The elbow housing joins a robot's elbow axis to the forearm's roll axis. Datum: elbow axis and middle plane; x forward, y left, z up.

- **Elbow reducer:** seat at y −28 facing right, 116 spigot 9 deep, sixteen M6 on 134. Motor face at y 10: 80 spigot, four M6 on 100. Oil between them.
- **Roll reducer:** axis along x at z 200, seat at x 52 facing forward, 110 spigot, eight M5 on 130.
- **Roll motor:** on a plate at x 52, y 132, two M5 threads 86 apart; belt 10 wide at x 30.5.
- **Forearm seal:** runs on a flat ring face at x 197, 165 to 177 across.
- **Feeder:** 10 kg on four M8, x 60 and 160, y 30 and 70, z 305.
- **Stop:** buffers 88 mm from the elbow axis, 30° above forward, y −47.
- **Roll stop:** a lug in the drum, 60° above left, x 172 to 189, meets an 18 sleeve that turns 70 from the roll axis.
- **Cables:** the conduit holder's plate sits 102.65 from the elbow axis, 30° above forward, on two M6 at y 4 and 18; a bush in a 20 hole enters the drum from below at x 132, y 58, z 119.
- **Zeroing:** gauge bush in an 8 hole, 85 from the elbow axis, 5° forward of straight down, its mouth at y −26.

Elbow torque peaks at 800 N·m. The cable coil behind the seal needs access from the right. Spatter; 600 a year.

Its weight hangs on the shoulder, so it is aluminium A356. Sand casting lets one piece hold the elbow barrel, the neck, the belt case and the drum round the cable coil. Both axes are then bored in the same body, which fixes their angle and distance.

The neck is solid. Just above the barrel it measures 62 × 52 mm, and 800 N·m stresses it to 800,000 / (52 × 62² / 6) = 24 MPa. It is weaker at z 150, where the belt case is let into its back and the roll reducer's spigot into its front. Counting only the 112 × 22.5 mm between the two, the stress is 800,000 / (112 × 22.5² / 6) = 85 MPa, about half the 165 MPa at which A356-T6 yields.

The drum's wall starts at 6 mm and is left open on the right, so the coil can be reached; a separate cover screws on there. A cover joint would cut through the seal's track, so the front ends in a closed cast ring, faced all round.

The feeder's four bosses run down to the drum's wall and are joined in pairs by webs. The stop is a wedge with flanks slanted so that the faces of its buffers point at the elbow axis and meet their lug squarely.

The model, in build123d:

```python
"""Arm housing."""

import math
from collections import namedtuple
from functools import cache
from build123d import *

ELBOW_Z = 200
MASTER = {"A1": 0, "A2": -31, "A3": 95}  # where a gauge pin passes the axis's bush and drops into its zero mark
STOCK = 3
LEAD_IN = 0.5
PITCH = {3: 0.5, 4: 0.7, 5: 0.8, 6: 1, 8: 1.25, 10: 1.5}
CLEAR = {3: 3.4, 4: 4.5, 5: 5.5, 6: 6.6, 8: 9, 10: 11}
SINK = {3: 6.2, 4: 7.8, 5: 9.5, 6: 11.2, 8: 14, 10: 18}
THIN = 1.9
HOLDER_PLATE = 6.35
Cycloid = namedtuple("Cycloid", "case length spigot depth carrier face bore ratio")
A3_UNIT = Cycloid(148, 48, 116, 9, 102, 64, 27, 105)
Servo = namedtuple("Servo", "frame flange length cap cap_l spigot spigot_l circle m shaft shaft_l rotor sockets out")
A3_SERVO = Servo(90, 10, 112, 66, 33, 80, 6, 100, 6, 16, 36, (50, 55), [(66, -4, -100), (66, 15, -122)], (0, 1, 1))
HOLDER_H = 24
ELBOW_HOLDER_R = 133
ELBOW_HOLDER_Y = -18
ELBOW_HOLDER_ANGLE = 30
A3_SEAT_Y, A3_MOTOR_Y, A3_RECESS = -28, 10, 124
ELBOW_BARREL = [(0, A3_SEAT_Y - STOCK), (157, A3_SEAT_Y - STOCK), (158.5, 0), (157, 26, -4), (0, 26)]
A3_GEAR_ROOM = [(0, -40), (108, -40), (108, -16, -3), (70, -16, -3), (70, 13), (118, 13), (118, 40), (0, 40)]
NECK = [(45, -38, 52, 24), (85, -12, 50, 26), (115, -5, 50, 36), (150, 10, 50, 56), (185, 28, 50, 80)]  # z, back, front, half width
A4_SEAT_X, DRUM_R, DRUM_WALL, DRUM_END = 52, 90, 6, 203
A4_PLATE = [(0, 30), (118, 30), (2 * DRUM_R + 2, 39, -4), (2 * DRUM_R + 2, A4_SEAT_X - 1), (140, A4_SEAT_X - 1), (138, A4_SEAT_X + 2), (0, A4_SEAT_X + 2)]
BELT_CASE_X, BELT_FLOOR_X, BELT_CASE_R, BELT_CASE_WALL = 20, 41, (57, 46), 10
A4_LOBE_R, A4_LOBE_Z, A4_PULLEY_HOLE, A4_PAD = 46, 8, 62, (74, 100, 30)
A3_STOP, A3_STOP_Y, A3_STOP_FOOT = [(-11.5, 79, 2), (11.5, 79, 2), (17, 97, 2), (-17, 97, 2)], -60, 44
A3_BUFFER_Y = -47
A3_GAUGE_BOSS, A3_GAUGE_W, A3_GAUGE_R = [(-18, -68, 4), (8, -84, 10), (36, -62, 4)], 32, 85
A4_STOP, A4_STOP_X, A4_STOP_ANGLE = [(69, -5.5, 2), (86, -10, 2), (86, 10, 2), (69, 5.5, 2)], (172, 189), 60
DRUM_MOUTH = 184  # drum and cover widen to this toward the forearm
DRUM_RING, DRUM_RING_X = (165, 177), (184, 197)  # a closed ring under the cover, on whose faced front the A4 seal runs: bore, outside; from, to
DRUM_RING_CAST = [(DRUM_RING[0] - 4, DRUM_RING_X[0]), (DRUM_RING[1] - 5, DRUM_RING_X[0]), (DRUM_RING[1], DRUM_RING_X[0] + 8), (DRUM_RING[1], DRUM_RING_X[1] + 2), (DRUM_RING[0] - 4, DRUM_RING_X[1] + 2)]
FEEDER_X, FEEDER_Y, FEEDER_Z, FEEDER_BOSS, FEEDER_WEB, FEEDER_THREAD = (60, 160), (30, 70), 305, 20, 8, (8, 16)  # 4 x M8 for the bracket of a 10 kg wire feeder and its torch cable
DRUM_ENTRY, DRUM_ENTRY_L = (132, 58, 119), 38
COVER_WALL = 2.5
COVER_SCREW_X = (76, 160)
COVER_SCREW_Z = 81
BELT_PITCH = 5
A4_BELT = (96, 52, 34)
A4_SPIGOT = 110
ROOT_X = 205
WRIST_ENTRY_D = 20
BUFFER = (22, 9, 6, 6)
GAUGE_HOLE = 8
ARM_PORT = 45
ZERO_MARK = (3, 1.5)  # drilled points that a gauge finds when an axis is zeroed
OIL_PLUG = (10, 1, 8, 14, 3)  # DIN 908 M10 x 1: thread, pitch, length, collar, its height
X, Y, Z = Vector(1, 0, 0), Vector(0, 1, 0), Vector(0, 0, 1)
CUT = Mode.SUBTRACT


def at(point, way=Z, across=None):
    """A place at point, with its z along way and its x along across."""
    return Plane(point, across or (Y if abs(Vector(way).X) > 0.99 else X - Vector(way) * Vector(way).X), way).location


def polar(r, angle):
    return r * math.cos(math.radians(angle)), r * math.sin(math.radians(angle))


def circle_of(place, d, count, z=0, start=0, skip=()):
    """Places evenly spaced on a circle of diameter d."""
    return [place * Pos(*polar(d / 2, start + 360 * k / count), z) for k in range(count) if k not in skip]


def flank(first, second):
    """The middle of an outline's side between two circles of one size, its z outward."""
    a, b = Vector(*first[:2]), Vector(*second[:2])
    out = (b - a).cross(Z).normalized()
    return at((a + b) / 2 + out * first[2], out, Z)


def pitch_r(teeth):
    return teeth * BELT_PITCH / (2 * math.pi)


def centres(belt):
    """The distance at which a belt is taut on its two pulleys."""
    free = (belt[0] - (belt[1] + belt[2]) / 2) * BELT_PITCH / 4
    return free + math.sqrt(free ** 2 - (pitch_r(belt[1]) - pitch_r(belt[2])) ** 2 / 2)


OVER = Rot(180, 0, 0)
ACROSS = at((0, 0, 0), -Y)
BASE = Location()
ELBOW = at((0, 0, 0), Y)
A3_AT, A3_MOTOR_AT = at((0, A3_SEAT_Y, 0), -Y), at((0, A3_MOTOR_Y, 0), -Y)
A4_AT = at((0, 0, ELBOW_Z), X)
A4_MOTOR_AT = at((A4_SEAT_X + HOLDER_PLATE, centres(A4_BELT), ELBOW_Z), -X, -Z)
A3_STOP_AT = Rot(0, 90 - ELBOW_HOLDER_ANGLE, 0)
ELBOW_PLATE_AT = A3_STOP_AT * Pos(0, ELBOW_HOLDER_Y, ELBOW_HOLDER_R - HOLDER_H - HOLDER_PLATE)
A3_BUFFERS = [A3_STOP_AT * ACROSS * Pos(0, 0, -A3_BUFFER_Y) * flank(A3_STOP[k - 1], A3_STOP[k]) for k in (0, 2)]
ARM_GAUGE = Rot(0, -MASTER["A3"], 0) * at((-A3_GAUGE_R, A3_SEAT_Y + 2, 0), -Y)
ARM_PLUGS = [Rot(0, a, 0) * Pos(0, -2, 77) for a in (-67.5, -157.5)]
FEEDER_THREADS = [Pos(x, y, FEEDER_Z) for x in FEEDER_X for y in FEEDER_Y]
ARM_MARKS = [at((DRUM_END - 10, DRUM_MOUTH / 2, ELBOW_Z), Y)]
Screws = namedtuple("Screws", "m length grip spots")


def motor_screws(servo, place, length):
    return Screws(servo.m, length, servo.flange, circle_of(place * OVER, servo.circle, 4, servo.flange, 45))


A3_CASE_SCREWS = Screws(6, 60, A3_UNIT.length, circle_of(A3_AT, 134, 16, A3_UNIT.length, 11.25))
A3_MOTOR_SCREWS = motor_screws(A3_SERVO, A3_MOTOR_AT, 20)
ELBOW_PLATE_SCREWS = Screws(6, 16, HOLDER_PLATE, [ELBOW_PLATE_AT * Pos(0, y, HOLDER_PLATE) for y in (22, 36)])
A4_CASE_SCREWS = Screws(5, 20, 11, circle_of(A4_AT * OVER, 130, 8, 11 - A4_SEAT_X, 22.5))
A4_PLATE_SCREWS = Screws(5, 16, HOLDER_PLATE, [A4_MOTOR_AT * OVER * Pos(s * 43, 0, 0) for s in (-1, 1)])
BELT_COVER_AT = at((BELT_CASE_X - THIN, 0, ELBOW_Z), X)
BELT_COVER_SCREWS = Screws(4, 10, THIN, [BELT_COVER_AT * Pos(c, 0, 0) * Pos(*polar(r - BELT_CASE_WALL / 2, a)) * OVER
                                         for c, r, angles in ((0, BELT_CASE_R[0], (90, 180, 270)), (centres(A4_BELT), BELT_CASE_R[1], (-55, 55))) for a in angles])
COVER_SCREWS = Screws(4, 10, COVER_WALL, [at((x, -COVER_WALL, ELBOW_Z + s * COVER_SCREW_Z), -Y) for x in COVER_SCREW_X for s in (-1, 1)])


def half_section(corners):
    """The face in the XZ plane that a round piece is revolved from."""
    points, edges, ends = [Vector(c[0] / 2, 0, c[1]) for c in corners], [], []
    for k, (corner, p) in enumerate(zip(corners, points)):
        size = corner[2] if len(corner) > 2 else 0
        back, on = (points[k - 1] - p).normalized(), (points[(k + 1) % len(points)] - p).normalized()
        half = math.radians(back.get_angle(on)) / 2
        leg = size if size >= 0 else -size / math.tan(half)
        ends.append((p + back * leg, p + on * leg))
        if size > 0:
            edges.append(Edge.make_line(*ends[-1]))
        elif size < 0:
            edges.append(Edge.make_three_point_arc(ends[-1][0], p + (back + on).normalized() * (size - size / math.sin(half)), ends[-1][1]))
    edges += [Edge.make_line(ends[k - 1][1], ends[k][0]) for k in range(len(ends))]
    return Face(Wire.combine(edges)[0])


def turned(corners, place=BASE):
    return place * Solid.revolve(half_section(corners), 360, Axis.Z)


def rod(d, z0, z1, place=BASE):
    return place * Solid.make_cylinder(d / 2, abs(z1 - z0), Plane.XY.offset(min(z0, z1)))


def block(xs, ys, zs, place=BASE, edge=0):
    box = Solid.make_box(*(max(v) - min(v) for v in (xs, ys, zs)), Plane((min(xs), min(ys), min(zs))))
    return place * (box.fillet(edge, box.edges()) if edge else box)


def seat(d, depth, place):
    """A bore that goes down from the face at place, with its lead-in."""
    return turned([(0, -depth), (d, -depth), (d, -LEAD_IN), (d + 2 * LEAD_IN, 0), (d + 2 * LEAD_IN, STOCK + 1), (0, STOCK + 1)], place)


def outline(circles, inset=0):
    """The face in the XY plane inside a taut line round the circles."""
    rings, lines = [(Vector(x, y), r - inset) for x, y, r in circles], []
    for (a, ra), (b, rb) in zip(rings, rings[1:] + rings[:1]):
        turn = math.atan2((b - a).Y, (b - a).X) - math.asin((rb - ra) / (b - a).length)
        out = Vector(math.sin(turn), -math.cos(turn))
        lines.append(Edge.make_line(a + out * ra, b + out * rb))
    arcs = [Edge.make_tangent_arc(line @ 1, line % 1, after @ 0) for line, after in zip(lines, lines[1:] + lines[:1])]
    return Face(Wire([edge for pair in zip(lines, arcs) for edge in pair]))


def oblong(length, width, r, x=0, y=0):
    return [(x + i * (length / 2 - r), y + j * (width / 2 - r), r) for i, j in ((-1, -1), (1, -1), (1, 1), (-1, 1))]


def slab(circles, z0, z1, place=BASE, draft=0, edge=0, inset=0):
    """An outline drawn out from z0 to z1, narrowing by the draft, its far edge rounded."""
    face = Pos(0, 0, z0) * outline(circles, inset)
    solid = Solid.extrude_taper(face, Z * abs(z1 - z0), draft) if draft else Solid.extrude(face, Z * abs(z1 - z0))
    if edge:
        solid = solid.fillet(edge, solid.faces().sort_by(Axis.Z)[-1].edges())
    return place * (solid if z1 > z0 else solid.mirror(Plane.XY.offset(z0)))


def tapped_hole(m, depth, place, pitch=None, drilled=None):
    """A blind thread under the face at place, with its core hole and the drill's point."""
    pitch = pitch or PITCH[m]
    core = round(m - pitch + 0.001, 1)
    end = drilled or depth + 2 * pitch
    return turned([(0, 0), (m, 0), (m, -depth), (core, -depth), (core, -end), (0, -end - core / 2 * math.tan(math.radians(20)))], place)


def zero_marks(places):
    return [rod(ZERO_MARK[0], -ZERO_MARK[1], 1, place) for place in places]


def oil_port(place, drilled):
    return [tapped_hole(OIL_PLUG[0], OIL_PLUG[2] + 2, place, OIL_PLUG[1], drilled), rod(OIL_PLUG[3] + 2, 0, 4, place)]


def gauge_hole(place, through):
    return rod(GAUGE_HOLE, -through - 0.5, 0.5, place)


def buffer_holes(places):
    return [tapped_hole(BUFFER[2], BUFFER[3] + 2, place) for place in places]


def thread_depth(screws):
    return screws.length - screws.grip + 2 * PITCH[screws.m]


def tapped(screws, through=0):
    """The threads that the screws go into: blind, or through so much."""
    mouths = [spot * Pos(0, 0, -screws.grip) for spot in screws.spots]
    return [rod(screws.m, -through, 0, mouth) if through else tapped_hole(screws.m, thread_depth(screws), mouth) for mouth in mouths]


def all_tapped(*sets):
    return [hole for screws in sets for hole in tapped(screws)]


def cleared(screws, sunk=0):
    """The holes that the screws pass, counterbored if their heads are sunk."""
    d, low = CLEAR[screws.m], -screws.grip - 0.01
    return [turned([(0, low), (d, low), (d, 0), (SINK[screws.m], 0), (SINK[screws.m], sunk), (0, sunk)], spot) if sunk else rod(d, low, 0.01, spot) for spot in screws.spots]


def belt_case():
    return [(0, 0, BELT_CASE_R[0]), (centres(A4_BELT), 0, BELT_CASE_R[1])]


def drum_cone(inset=0, start=0, end=ROOT_X):
    """All within the skin of the drum and its cover, or so far inside it."""
    across = lambda x: 2 * (DRUM_R - inset) + (DRUM_MOUTH - 2 * DRUM_R) * (x - A4_SEAT_X) / (DRUM_END - A4_SEAT_X)
    return turned([(0, start), (across(start), start), (across(end), end), (0, end)], A4_AT)


@cache
def arm_casting():
    c = centres(A4_BELT)
    with BuildPart() as drum:
        add(drum_cone(0, A4_SEAT_X - 1, DRUM_END))
        add([rod(FEEDER_BOSS, -70, 2, place) for place in FEEDER_THREADS])
        add([block((x - FEEDER_WEB / 2, x + FEEDER_WEB / 2), FEEDER_Y, (FEEDER_Z - 70, FEEDER_Z - 4)) for x in FEEDER_X])
        add(rod(WRIST_ENTRY_D + 10, 0, DRUM_ENTRY_L, Pos(DRUM_ENTRY)))
        add(rod(2 * (DRUM_R - DRUM_WALL), 0, DRUM_END, A4_AT), mode=CUT)
        split(bisect_by=Plane.XZ, keep=Keep.BOTTOM)
        add(turned(DRUM_RING_CAST, A4_AT))
        add([rod(12, -22, -COVER_WALL, spot) for spot in COVER_SCREWS.spots])
        add(slab(A4_STOP, *A4_STOP_X, A4_AT * Rot(0, 0, A4_STOP_ANGLE)))
    with BuildPart() as arm:
        add(turned(ELBOW_BARREL, ELBOW))
        loft([Pos(0, 0, z) * outline(oblong(front - back, 2 * half, 7, (front + back) / 2)) for z, back, front, half in NECK])
        add(slab(belt_case(), -20, BELT_CASE_X + 2, A4_AT, inset=-4), mode=CUT)
        add(turned(A4_PLATE, A4_AT))
        add(drum.part)
        add(slab(belt_case(), BELT_FLOOR_X + 2, BELT_CASE_X - 2, A4_AT))
        add(slab([(20, 0, 62), (c, -A4_LOBE_Z, A4_LOBE_R + 1), (c, A4_LOBE_Z, A4_LOBE_R + 1)], A4_SEAT_X - 1.5, 36, A4_AT, edge=3))
        add(slab(oblong(*A4_PAD, c), A4_SEAT_X - 4, A4_SEAT_X + 2, A4_AT))
        add(slab(A3_STOP, 0, -A3_STOP_Y, A3_STOP_AT * ACROSS, edge=1.5))
        add(block((-A3_STOP_FOOT / 2, A3_STOP_FOOT / 2), (A3_SEAT_Y + 2, 24), (70, ELBOW_HOLDER_R - HOLDER_H - HOLDER_PLATE), A3_STOP_AT, 2))
        add(slab(A3_GAUGE_BOSS, -A3_SEAT_Y - 2, -A3_SEAT_Y - 2 - A3_GAUGE_W, ACROSS, edge=3))
        add(turned(A3_GEAR_ROOM, ELBOW), mode=CUT)
        add(slab(belt_case(), 0, BELT_FLOOR_X, A4_AT, edge=2, inset=BELT_CASE_WALL), mode=CUT)
        add([rod(84, 0, 60, A4_AT), rod(A4_PULLEY_HOLE, 0, 60, A4_AT * Pos(c, 0, 0))], mode=CUT)
    return arm.part


with BuildPart() as arm:
    add(arm_casting())
    add(rod(A3_UNIT.case + 2, 0, 10, A3_AT), mode=CUT)
    add(seat(A3_UNIT.spigot, A3_UNIT.depth + 1, A3_AT), mode=CUT)
    add(rod(A3_RECESS, -30, 0, A3_MOTOR_AT), mode=CUT)
    add(seat(A3_SERVO.spigot, A3_SERVO.spigot_l + 0.5, A3_MOTOR_AT * OVER), mode=CUT)
    add(rod(141, A4_SEAT_X, A4_SEAT_X + 4, A4_AT), mode=CUT)
    add(seat(A4_SPIGOT, 7.5, A4_AT * Pos(0, 0, A4_SEAT_X)), mode=CUT)
    add(slab(oblong(*A4_PAD, centres(A4_BELT)), A4_SEAT_X, A4_SEAT_X + 4, A4_AT, inset=-1), mode=CUT)
    add([rod(DRUM_RING[1] + 1, DRUM_RING_X[1], ROOT_X, A4_AT), rod(DRUM_RING[0], A4_STOP_X[1] + 1, ROOT_X, A4_AT)], mode=CUT)
    add([cut for place in FEEDER_THREADS for cut in (rod(FEEDER_BOSS + 2, 0, STOCK, place), tapped_hole(*FEEDER_THREAD, place))], mode=CUT)
    add(slab(belt_case(), 0, BELT_CASE_X, A4_AT, inset=-2), mode=CUT)
    add(all_tapped(A3_CASE_SCREWS, A3_MOTOR_SCREWS, ELBOW_PLATE_SCREWS, A4_PLATE_SCREWS, BELT_COVER_SCREWS, COVER_SCREWS), mode=CUT)
    add(cleared(A4_CASE_SCREWS, 45), mode=CUT)
    add([*buffer_holes(A3_BUFFERS), gauge_hole(ARM_GAUGE, A3_GAUGE_W), *zero_marks(ARM_MARKS)], mode=CUT)
    add(rod(WRIST_ENTRY_D, 0, DRUM_ENTRY_L, Pos(DRUM_ENTRY)), mode=CUT)
    for place in ARM_PLUGS:
        add(oil_port(place, ARM_PORT), mode=CUT)

result = arm.part
```
